The power and control equipment of a laboratory robot stands on this shelf, low in a closed steel cabinet.

- Datum: shelf centre, x across, y to the rear, mm.
- Support: two 40 mm wide rails at x ±308.5, with M4 threads at y ±150. Side panels stand 657 apart.
- Units with four M4 screws from below, (centre) and spacing: (130,90) 150×50; (-170,-65) 140×90; (-110,90) 60×50; (-190,-185) 56×70; (-20,190) 24×24; (-140,190) 16×54; (-30,-195) 44×56; (160,-195) 120×40. One with M3: (190,-50) 74×62.
- Earth bar: M4 at (40,-114) and (40,14).
- Earth stud: M4 x 12, welded on top at (275,0), wired to the earth bar. The rails are painted.
- M4x6 screws may enter the first unit by 4, M3x5 the last by 2.
- Guards reach in to y ±236; their M4 screws come from above at x ±90 and ±270, y ±243.
- Equipment 4.3 kg, the two guards 1.6 kg, all carried by the shelf; sag below 2 mm; surface must conduct to earth.
- 50 a year.

The shelf is a flat plate with many holes, so it is laser-cut from S235. Zinc plating protects it and still conducts to earth, which paint would not. The painted rails give no sure contact, so the earth wire goes to the stud, which is welded on before plating and masked; the program shows the plate without it.

Thickness is 3 mm. Over the 577 mm between the rails, the plate, its equipment and the guards weigh about 122 N, and the sag is 5 x 122 x 577³ / (384 x 210,000 x 1,125) = 1.3 mm. A 2 mm plate would sag about 3.6. At 3 mm the M4x6 screws enter the first supply by 3 and the M3x5 screws the other by 2, both within their limits.

The width of 652 leaves 2.5 to each side panel. The depth of 500 puts 14 mm of plate under each guard. Eight M4 threads there, four turns deep, take the guards' screws, so that no nut has to be held underneath. Equipment holes are 4.5 and 3.4; the four over the rails are 5, which leaves 0.5 all round the screws.

The part in FreeCAD (millimetres):

```python
"""Shelf."""

import FreeCAD as App
import Part
from FreeCAD import Vector

FRAME_W = 657
TUBE = 40
POST_X = (FRAME_W - TUBE) / 2
SHELF_W, SHELF_D, SHELF_T, SHELF_SCREW = 652, 500, 3, 150  # with its two guards it closes the cabinet below
GUARD_LAP = 14
GUARD_SCREWS = (-270, -90, 90, 270)
SUPPLY_48 = dict(at=(130, 90), size=(225, 124, 41), ends=(1,), holes=(75, 25), screw=(4, 6))
SUPPLY_24 = dict(at=(190, -50), size=(99, 82, 30), ends=(1,), holes=(37, 31), screw=(3, 5))
CONTROLLER = dict(at=(-170, -65), size=(180, 120, 50), ends=(-1, 1), holes=(70, 45), screw=(4, 8))
CONTACTOR = dict(at=(-110, 90), size=(90, 70, 80), ends=(-1, 1), holes=(30, 25), screw=(4, 8))
RELAY = dict(at=(-190, -185), size=(100, 90, 110), ends=(-1, 1), holes=(28, 35), screw=(4, 8))
FUSES = dict(at=(-20, 190), size=(70, 40, 40), ends=(-1, 1), holes=(12, 12), screw=(4, 8))
BUS_BLOCK = dict(at=(-140, 190), size=(60, 70, 30), ends=(-1, 1), holes=(8, 27), screw=(4, 8))
CHOPPER = dict(at=(-30, -195), size=(90, 70, 35), ends=(-1, 1), holes=(22, 28), screw=(4, 8))
RESISTOR = dict(at=(160, -195), size=(165, 60, 30), ends=(-1,), holes=(60, 20), screw=(4, 8))
EARTH_BAR_AT = (40, -50)
EARTH_BAR_SCREW = 64
CLEAR = {1.6: 1.8, 2: 2.2, 2.5: 2.9, 3: 3.4, 4: 4.5, 5: 5.5, 6: 6.6, 8: 9, 12: 13}


def corners(x, y):
    return [(-x, -y), (x, -y), (x, y), (-x, y)]


def flat_plate(width, depth, t, cut, r=2):
    """cut: the diameter and the middles of each set of holes."""
    plate = Part.makeBox(width, depth, t, Vector(-width / 2, -depth / 2, 0))
    upright = [e for e in plate.Edges if abs(e.CenterOfMass.z - t / 2) < 1e-6]
    plate = plate.makeFillet(r, upright)
    holes = [Part.makeCylinder(d / 2, t, Vector(x, y, 0)) for d, points in cut for x, y in points]
    return plate.cut(holes)


def around(at, points):
    return [(at[0] + x, at[1] + y) for x, y in points]


EQUIPMENT = {"Motor supply": SUPPLY_48, "Control supply": SUPPLY_24, "Controller": CONTROLLER, "Safety contactor": CONTACTOR, "Safety relay": RELAY,
             "Fuse block": FUSES, "Bus terminals": BUS_BLOCK, "Brake chopper": CHOPPER, "Braking resistor": RESISTOR}
GUARD_POINTS = [(x, (SHELF_D - GUARD_LAP) / 2) for x in GUARD_SCREWS]


def shelf_holes():
    return (4, [(x, side * y) for x, y in GUARD_POINTS for side in (-1, 1)])


screws = [(CLEAR[unit["screw"][0]], around(unit["at"], corners(*unit["holes"]))) for unit in EQUIPMENT.values()]
earth = around(EARTH_BAR_AT, [(0, -EARTH_BAR_SCREW), (0, EARTH_BAR_SCREW)])

result = flat_plate(SHELF_W, SHELF_D, SHELF_T, [*screws, (CLEAR[4], earth), (5, corners(POST_X, SHELF_SCREW)), shelf_holes()], 5)
Part.show(result)
```
